This housing holds the worm gear that swings a welding torch: 4 N m, 6 at the peak, in spatter; 300 a year. The datum is the weave axis X, under the worm; Y runs along the worm, whose axis lies at Z 23. Covers with 34 mm spigots and 50 mm flanges, 3 mm thick, close both ends at X ±29, with three M3 screws on a 43 mm circle. At X +29 a flat bracket bolts on with M4 screws at Y, Z ±22. Two 22 mm bearings carry the worm, with outer faces at Y ±24. A motor adapter (M3 at ±15.5 mm square) sits at Y +27, a cap (M3 at ±14.5 mm) and a shield (M4 at X ±8, Z -19) at Y -27. At X 11, an M5 × 0.5 sensor looks along Y at Z -1.5, and a 6 mm stop pin points up to Z -11. A fender passes at Z -29.5.

Two crossed bores decide this part, so I mill it from aluminium 6061 with one set-up for each side that has a seat. A casting would need a pattern and the same machining.

The worm's bore is 22 mm straight through. Both bearings, the cap and the adapter share it, so they line up. Thrust from the wheel's 15 mm pitch radius is 6 / 0.015 = 400 N at the peak; cap and adapter take it on their screws.

The 34 mm chamber crosses that bore, and there the worm meets its wheel. Recesses of 50.4 × 3 mm sink the covers flush, since the bracket bolts flat over one of them.

The body is 58 mm long and 54 mm square at its base, which leaves 2.5 mm over the fender. On the motor's side it narrows to a 38 mm neck. Two M5 holes on top take grease plugs. Powder coat makes the case easy to wipe clean, but hot spatter burns spots in it; the thick aluminium beneath bears such small drops. The seats are masked.

CAD program (CadQuery, mm):

```python
"""Oscillator case."""

import cadquery as cq

MODULE = 1
CASE_W, CASE_HALF, CASE_STEP, NECK_W, CHAMBER_D = 58, 27, 16, 38, 34
WORM_D = 16
WHEEL_TEETH = 30
WORM_Z = (WORM_D + MODULE * WHEEL_TEETH) / 2
VANE_X = 11
WEAVE_STOP_D = 6
SENSOR_Z = -1.5
COVER_D = 50
COVER_T = 3
COVER_PCD = 43
FLANGE_HOLES = 22
ADAPTER_HOLES = 15.5
CAP_HOLES = 14.5
SHIELD_HOLES = [(x, -19) for x in (-8, 8)]
PLUG_YS = (14.5, -14.5)
TIGHT = 0.02
PITCH = {3: 0.5, 4: 0.7, 5: 0.8, 6: 1, 8: 1.25}


def tapped(size, depth):
    """A blind tapped hole, drilled three pitches deeper than its thread."""
    core, floor = (size - PITCH[size]) / 2, depth + 3 * PITCH[size]
    tool = (
        cq.Workplane("XZ")
        .polyline([(0, 0), (size / 2, 0), (size / 2, -depth), (core, -depth), (core, -floor), (0, -floor - 0.6 * core)])
        .close()
        .revolve(360, (0, 0, 0), (0, 1, 0))
        .val()
    )
    return lambda loc: tool.moved(loc)


ADAPTER_SCREWS = [(x, y) for x in (-ADAPTER_HOLES, ADAPTER_HOLES) for y in (-ADAPTER_HOLES, ADAPTER_HOLES)]
FLANGE_SCREWS = [(y, z) for y in (-FLANGE_HOLES, FLANGE_HOLES) for z in (-FLANGE_HOLES, FLANGE_HOLES)]

h, top = CASE_HALF, WORM_Z + NECK_W / 2
case = (
    cq.Workplane("YZ")
    .polyline([(-h, -h), (h, -h), (h, h), (CASE_STEP, h), (CASE_STEP, top), (-h, top)])
    .close()
    .extrude(CASE_W / 2, both=True)
    .edges("|X and <Z")
    .fillet(3)
    .edges(cq.selectors.NearestToPointSelector((0, CASE_STEP, h)))
    .fillet(3.2)
    .union(cq.Workplane("XY").box(NECK_W, h, top, centered=(True, False, False)))
)

# chamber, cover seats and cover screws
for s in (1, -1):
    face = cq.Plane((s * CASE_W / 2, 0, 0), (0, 0, 1), (s, 0, 0))
    seat = cq.Plane((s * (CASE_W / 2 - COVER_T), 0, 0), (0, 0, 1), (s, 0, 0))
    case = (
        case.copyWorkplane(cq.Workplane(face))
        .pushPoints([(0, 0)])
        .cboreHole(CHAMBER_D, COVER_D + 0.4, COVER_T, CASE_W / 2)
        .copyWorkplane(cq.Workplane(seat))
        .polarArray(COVER_PCD / 2, 0, 360, 3)
        .cutEach(tapped(3, 6), True)
    )

case = (
    case.copyWorkplane(cq.Workplane("YZ", origin=(CASE_W / 2, 0, 0)))
    .pushPoints(FLANGE_SCREWS)
    .cutEach(tapped(4, 9), True)
    # one seat for both 608 bearings, the cap and the adapter
    .copyWorkplane(cq.Workplane("XZ", origin=(0, -h, WORM_Z)))
    .pushPoints([(0, 0)])
    .cskHole(22, 22 + 2 * 0.4, 90)
    .pushPoints([(-CAP_HOLES, 0), (CAP_HOLES, 0)])
    .cutEach(tapped(3, 6), True)
    .copyWorkplane(cq.Workplane("ZX", origin=(0, h, WORM_Z)))
    .pushPoints([(0, 0)])
    .cskHole(22, 22 + 2 * 0.4, 90, h)
    .pushPoints(ADAPTER_SCREWS)
    .cutEach(tapped(3, 6), True)
    .copyWorkplane(cq.Workplane("XZ", origin=(0, -h, 0)))
    .pushPoints(SHIELD_HOLES)
    .cutEach(tapped(4, 8), True)
    # home sensor, M5 x 0.5
    .copyWorkplane(cq.Workplane("ZX", origin=(VANE_X, h, SENSOR_Z)))
    .pushPoints([(0, 0)])
    .hole(5, h - 14)
    # the weave's stop pin
    .copyWorkplane(cq.Workplane("YX", origin=(VANE_X, 0, -h)))
    .pushPoints([(0, 0)])
    .cskHole(WEAVE_STOP_D - TIGHT, WEAVE_STOP_D - TIGHT + 2 * 0.3, 90, h - 14)
    # grease plugs
    .copyWorkplane(cq.Workplane("XY", origin=(0, 0, top)))
    .pushPoints([(0, y) for y in PLUG_YS])
    .hole(5, NECK_W / 2 - 6)
)

result = case
```
